Please design the lid of an oval air cylinder in a gripper. Take the seat on the housing as z = 0.

The bore below is 145 x 93 with round ends, and its mouth has a taper 2.5 deep, at 20° to the bore's wall. When the piston is up, its rim should stop at z = −5.5 against the lid. Its crown, 137 x 85 with a 2.5 bevel, reaches z = 6. A robot adapter lies at z = 12 and must bear on the housing alone.

The housing has M5 threads at (±23, ±51.5) and (±59, ±41.5), and is 115 wide. Opening air comes up at (−48, ±47) and must reach the space over the crown. Closing air stands at (48, ±47) and must be kept out of that space. O-rings in the housing seal all four passages against the lid. Hose-free M5 feeds are needed in the top at (±48, 47). Sensor slots in the front wall, within 6.3 of the centre line and from y = −49.3 outwards, must stay open from above.

Pressure reaches 8 bar at every opening stroke. We build 600 a year.

Pressure bends this lid at each opening, and the crown takes half its thickness, so strength decides the material: 7075-T6, milled from plate and hard anodised.

The lid is 11.8 thick, 0.2 under the adapter. A recess 6.5 deep and 138 x 86 gives the crown 0.5 all round and leaves a roof of 5.3. Its root has a 3 mm radius to lower the bending stress; the crown's bevel clears it. An estimated 115 MPa at 8 bar remains to be proved by a fatigue test.

A spigot 5.5 long, 0.1 clear of the bore a side, centres the lid, carries the O-ring and stops the piston's rim. Screw heads sit in counterbores 5.5 deep. The outline bulges to 155 round the bore and is 138 between its straight ends. A front notch, 16 x 8.5, opens the sensor slots. Round undercuts, 2.5 high, join the opening air's passages to the recess.

The model, in build123d:

```python
"""Cylinder cover. Its underside is z = 0."""

from math import hypot, radians, tan
from build123d import *

M5 = (5, 0.8, 4.2)
DRILL_POINT = 140
MOUTH = 0.3  # chamfer at the mouth of a hole, unless the call gives another
SEAM_BREAK = 0.2  # the finer break at the counterbores
LEAD_IN = 0.5  # chamfer where the spigot goes in
WIDTH = 115
HEIGHT = 107
COVER_SEAT = 12
COVER_SUNK = 0.2  # the adapter bears on the housing's lands alone
COVER_Z, COVER_THICK = HEIGHT - COVER_SEAT, COVER_SEAT - COVER_SUNK
COVER_END = 69  # its straight ends
BULGE_X, BULGE_R, BULGE_BLEND = 27.5, 50, 20
NOTCH_WIDTH, NOTCH_DEPTH, NOTCH_R = 16, 8.5, 3.2
SCREWS_INNER, SCREWS_OUTER = (23, 51.5), (59, 41.5)
COVER_SCREWS = [(sx * x, sy * y) for sy in (-1, 1) for sx, (x, y) in
                ((-1, SCREWS_OUTER), (-1, SCREWS_INNER), (1, SCREWS_INNER), (1, SCREWS_OUTER))]
COVER_HOLE_D = 5.5
COVER_BORE_D, COVER_BORE_DEPTH = 9.5, 5.5
PORT_X = 48
PASSAGE_Y = 47
PASSAGES = [(sx * PORT_X, sy * PASSAGE_Y) for sx in (-1, 1) for sy in (-1, 1)]
FEED_THREAD = 6.5
COVER_PORT_D = 25
PORT_HEIGHT = 2.5
COVER_PORT_Z = 1.5  # over the cover's underside
STROKE = 28  # of the piston
END_GAP = 0.5  # under the piston, at the bottom of its stroke
BORE_LENGTH, BORE_WIDTH = 145, 93
BORE_R, BORE_X = BORE_WIDTH / 2, (BORE_LENGTH - BORE_WIDTH) / 2
BORE_FLOOR_Z = 50
PISTON_HEIGHT, RIM_HEIGHT = 22.5, 11
PISTON_Z = BORE_FLOOR_Z + END_GAP + STROKE
CROWN_R, CROWN_GAP = 42.5, 0.5  # the gap lets the air round and over the crown when the jaws are shut
SPIGOT_LENGTH = COVER_Z - PISTON_Z - RIM_HEIGHT
SPIGOT_PLAY = 0.1  # a side
RECESS_BORE_R = CROWN_R + CROWN_GAP
COVER_RECESS = PISTON_Z + PISTON_HEIGHT + CROWN_GAP - COVER_Z
RECESS_ROOT_R = 3  # where the cover's roof bends at every stroke
SMALL_GROOVE = 2.2
SMALL_DEPTH = 1.15
COVER_SEAL_Z = -3.5  # under the bore's taper
UP = (Align.CENTER, Align.CENTER, Align.MIN)


def underside(z):
    """A face that looks down, at that height."""
    return Plane((0, 0, z), x_dir=(1, 0, 0), z_dir=(0, 0, -1))


def turned(*outline):
    """The solid that an outline of (diameter, z) sweeps about z."""
    with BuildPart() as part:
        with BuildSketch(Plane.XZ):
            Polygon(*[(d / 2, z) for d, z in outline], align=None)
        revolve(axis=Axis.Z)
    return part.part


def hole(*steps, point=False, mouth=MOUTH):
    """A hole down from z = 0 in steps of (diameter, depth), with a chamfered mouth and, if blind, the drill's point."""
    outline, top = [(0, 0)] + [(steps[0][0] + 2 * mouth, 0)] * bool(mouth), mouth
    for d, depth in steps:
        outline += [(d, -top), (d, -depth)]
        top = depth
    tip = steps[-1][0] / 2 / tan(radians(DRILL_POINT / 2)) if point else 0
    return turned(*outline, (0, -top - tip))


def oval(radius):
    """The bore's outline, or one parallel to it."""
    with BuildSketch() as sketch:
        SlotCenterToCenter(2 * BORE_X, 2 * radius)
    return sketch.sketch


def oval_groove(z, width, root):
    """The room of a groove round the cover's spigot, with its middle at z."""
    with BuildPart() as groove:
        with BuildSketch(Plane.XY.offset(z)):
            add(oval(BORE_R))
            add(oval(root), mode=Mode.SUBTRACT)
        extrude(amount=width / 2, both=True)
    return groove.part


def cover_outline(grow=0, width=WIDTH):
    """The cover from above: straight ends that bulge round the bore."""
    with BuildSketch() as sketch:
        Rectangle(2 * (COVER_END + grow), width)
        SlotCenterToCenter(2 * BULGE_X, 2 * (BULGE_R + grow))
        fillet([v for v in sketch.vertices() if 1 < abs(v.Y) < BULGE_R], BULGE_BLEND - grow)
    return sketch.sketch


def port_centre(x, y, d):
    """Centre of the round undercut of diameter d that reaches from the bore to the middle of the passage at x, y."""
    out = (abs(x) - BORE_X) * (1 if x > 0 else -1), y
    back = d / 2 / hypot(*out)
    return x - out[0] * back, y - out[1] * back


with BuildPart() as cover:
    with BuildSketch():
        add(cover_outline())
        with Locations((0, -WIDTH / 2)):
            RectangleRounded(NOTCH_WIDTH, 2 * NOTCH_DEPTH, NOTCH_R, mode=Mode.SUBTRACT)
    extrude(amount=COVER_THICK)

    # Spigot with its seal groove, and the recess for the piston's crown
    extrude(oval(BORE_R - SPIGOT_PLAY), -SPIGOT_LENGTH)
    chamfer(cover.faces().sort_by(Axis.Z)[0].edges(), LEAD_IN)
    add(oval_groove(COVER_SEAL_Z, SMALL_GROOVE, BORE_R - SMALL_DEPTH), mode=Mode.SUBTRACT)
    extrude(Plane.XY.offset(-SPIGOT_LENGTH) * oval(RECESS_BORE_R), SPIGOT_LENGTH + COVER_RECESS, mode=Mode.SUBTRACT)
    fillet(cover.edges().filter_by_position(Axis.Z, COVER_RECESS, COVER_RECESS), RECESS_ROOT_R)

    with Locations(Plane.XY.offset(COVER_THICK)):
        with Locations(*COVER_SCREWS):
            add(hole((COVER_BORE_D, COVER_BORE_DEPTH), (COVER_HOLE_D, COVER_THICK), mouth=SEAM_BREAK), mode=Mode.SUBTRACT)
        with Locations(*[(x, y) for x, y in PASSAGES if y > 0]):  # hose-free feeds
            add(hole((M5[0], FEED_THREAD), (M5[2], COVER_THICK), mouth=0), mode=Mode.SUBTRACT)

    # Both passages of the opening air lead into the recess
    with Locations(underside(0)), Locations((-PORT_X, PASSAGE_Y)):
        add(hole((M5[2], COVER_PORT_Z + PORT_HEIGHT), point=True, mouth=0), mode=Mode.SUBTRACT)
    with Locations(*[(*port_centre(x, y, COVER_PORT_D), COVER_PORT_Z) for x, y in PASSAGES if x < 0]):
        Cylinder(COVER_PORT_D / 2, PORT_HEIGHT, align=UP, mode=Mode.SUBTRACT)

result = cover.part
```
